Wireless reception on a warehouse robot depends on holding a stub antenna just behind the plastic side cover, away from metal. The antenna weighs 20 g and has an M10 x 1 stud, 8 mm long, with a 14 mm hexagon above it and a cable plug below. It stands upright, 384 mm from the robot's centre line, with its seat 108 mm above the ground. The support may only stand on the floor plate, 31 mm above the ground. A steel arm moves up and down beside it with its outer face 342 mm from the centre line. The cover's inside is about 396 mm from the centre line at seat height. Each robot has two of these supports, so plan for 600 a year.

Nothing here is heavily loaded; what counts is reach and a thread. A strip of S235, 30 mm wide and 5 mm thick, is laser-cut and bent once at an inside radius of 5 mm. The upright is 77 mm high and the flat reaches 34 mm outward.

The upright's inner face is 359 mm from the centre line, 17 mm outside the moving arm. The flat ends at 393 mm, about 3 mm inside the cover. The thread sits 25 mm out, so the antenna's hexagon stays clear of the bend and the plug can be reached from below.

Five millimetres give the M10 x 1 thread five turns, enough for a 20 g stub without a nut. A 12 mm tab at the foot finds a slot in the floor plate and sets the position before welding.

The model, in OpenSCAD:

```openscad
// Antenna post, drawn upside down: the antenna's seat lies on z = 0, z points down to the floor plate, and x points outward from the upright's inner face.

$fn = 96;

BASE_Z = 25;
BASE_T = 6;
FLOOR = BASE_Z + BASE_T;
BRACKET_W = 30;
BRACKET_L = 34;
POST_T = 5;
TAB_W = 12;
TAB_H = 5;
ANTENNA_Z = 108;
ANTENNA_D = 10;
ANTENNA_OUT = 25;
eps = 0.01;

// Sheet bent at an inside radius r: flat along +x, leg along +y, the outer corner at the origin.
module angle_section(flat, leg, t, r) {
    c = r + t;
    steps = $fn / 4;
    polygon(concat(
        [for (i = [0:steps]) let (a = 180 + 90 * i / steps) [c + c * cos(a), c + c * sin(a)]],
        [[flat, 0], [flat, t]],
        [for (i = [0:steps]) let (a = 270 - 90 * i / steps) [c + r * cos(a), c + r * sin(a)]],
        [[t, leg], [0, leg]]
    ));
}

post_h = ANTENNA_Z - FLOOR;
hole_x = ANTENNA_OUT;
thread = ANTENNA_D;

difference() {
    union() {
        rotate([90, 0, 0])
            linear_extrude(BRACKET_W, center = true)
                angle_section(BRACKET_L, post_h, POST_T, POST_T);
        translate([0, -TAB_W / 2, post_h - eps])
            cube([POST_T, TAB_W, TAB_H + eps]);
    }
    translate([hole_x, 0, -eps])
        cylinder(d = thread, h = POST_T + 2 * eps);
}
```
